The large gear of a toy quadcopter's rotor drive, 800,000 a year. It must slow the motor 2.55 times and hold on its shaft by a press fit alone.

Zero is the top of the fixed bearing plate. The pinion is nylon, with 11 teeth, module 0.3, 20° involute and profile shift +0.2; it stands 5.85 from the rotor axis, from z 0 to 2.3. On the rotor axis a fixed boss, 4.6 across, rises to z 0.7, and a bronze bush, 3 across, to z 0.9. The gear must leave 0.3 of end play over that bush. The shaft is knurled, 1.42 over its ridges. The propeller's hub comes down over it to z 2.9, with a recess 3.1 across that goes up to z 3.9. Walls stand 5.4 from the axis.

Torque is 2.5 mN m at 14,000 rpm, and 9 mN m for 0.2 s when blocked. It runs dry and open to dust.

With 11 teeth on the pinion, 28 give the ratio and the centre distance together. A profile shift of -0.2 balances the pinion's. The tips come to 8.8 across, about 1 clear of the walls. Acetal slides well on nylon without grease, and moulding makes such fine teeth cheaply in this number.

The bearing stands where the gear wants to be, so I make the gear hollow underneath: 5.8 across and 0.7 deep, over boss and bush. That keeps the teeth low and near the bearing. A web 0.9 thick joins the rim to the hub, and its underside sits 0.3 over the bush to set the end play.

The face is 1.6 wide, inside the pinion's 2.3. The hub is 2.8 across and rises into the propeller's recess, which makes the bore 2.2 long. At 1.32 it lets the knurl's ridges sink in and carry the torque.

The model, in CadQuery:

```python
"""Spur gear. Hollow underneath, for the upper bush. The solid's zero is the gear's underside, 0.5 over the top of the bearing plate; the constants' heights count from the floor under the toy."""

import math
import cadquery as cq

FLOOR = 0.8
PLAY = 0.2  # between two mouldings
MODULE = 0.3
GEAR_TEETH = 28
SHIFT = 0.2
BACKLASH = 0.045  # off each wheel's tooth
TUBE_Z = 5.3
MOTOR_L = 20
MOTOR_Z = TUBE_Z + FLOOR + PLAY + MOTOR_L  # front face
KNURL_GRIP = 0.1  # the ridges sink into the plastic
PLATE_TOP = MOTOR_Z + FLOOR
BUSH_PROUD = 0.2
BEARING_TOP = PLATE_TOP + 0.7  # inside the gear's rim
KNURL_D = 1.42  # just passes the bushes: no shoulder where a knock on the hub bends the shaft most
END_PLAY = 0.3  # set by a shim under the shaft's head while the gear is pressed home
WEB_Z = BEARING_TOP + BUSH_PROUD + END_PLAY  # underside of the gear's web
GEAR_Z = PLATE_TOP + 0.5
GEAR_W = 1.6
GEAR_HUB_D = 2.8
GEAR_HUB_TOP = WEB_Z + 2.2
GEAR_RIM_R = 2.9


def polar(radius, angle):
    return radius * math.cos(math.radians(angle)), radius * math.sin(math.radians(angle))


def spun(*profile):
    """A body of revolution about z from (radius, height) corners."""
    return cq.Workplane("XZ").polyline(profile).close().revolve(360, (0, 0, 0), (0, 1, 0))


def teeth(count, shift):
    """The outline of a 20 degree involute wheel with a tooth on +x."""
    pressure = math.radians(20)
    pitch = MODULE * count / 2
    base, tip, root = pitch * math.cos(pressure), pitch + MODULE * (0.9 + shift), pitch - MODULE * (1.25 - shift)
    involute = lambda a: math.tan(a) - a
    thickness = MODULE * (math.pi / 2 + 2 * shift * math.tan(pressure)) - BACKLASH
    half = lambda r: math.degrees(thickness / 2 / pitch + involute(pressure) - involute(math.acos(min(base / r, 1))))
    start = max(base, root)
    radii = [start + (tip - start) * k / 3 for k in range(4)]
    outline = cq.Workplane("XY").moveTo(*polar(root, -half(start)))
    for k in range(count):
        at, step = 360 * k / count, 360 / count
        if root < start:
            outline = outline.lineTo(*polar(start, at - half(start)))
        outline = (
            outline.spline([polar(r, at - half(r)) for r in radii[1:]], includeCurrent=True)
            .threePointArc(polar(tip, at), polar(tip, at + half(tip)))
            .spline([polar(r, at + half(r)) for r in radii[-2::-1]], includeCurrent=True)
        )
        if root < start:
            outline = outline.lineTo(*polar(root, at + half(start)))
        outline = outline.threePointArc(polar(root, at + step / 2), polar(root, at + step - half(start)))
    return outline.close()


outline = teeth(GEAR_TEETH, -SHIFT)
web_z, top, bore = WEB_Z - GEAR_Z, GEAR_HUB_TOP - GEAR_Z, (KNURL_D - KNURL_GRIP) / 2
gear = (
    outline.extrude(GEAR_W)
    .union(cq.Workplane("XY").circle(GEAR_HUB_D / 2).extrude(top))
    .cut(spun((0, 0), (GEAR_RIM_R, 0), (GEAR_RIM_R - 0.1, web_z), (bore + 0.15, web_z), (bore, web_z + 0.3), (bore, top), (0, top)))
)

result = gear
```
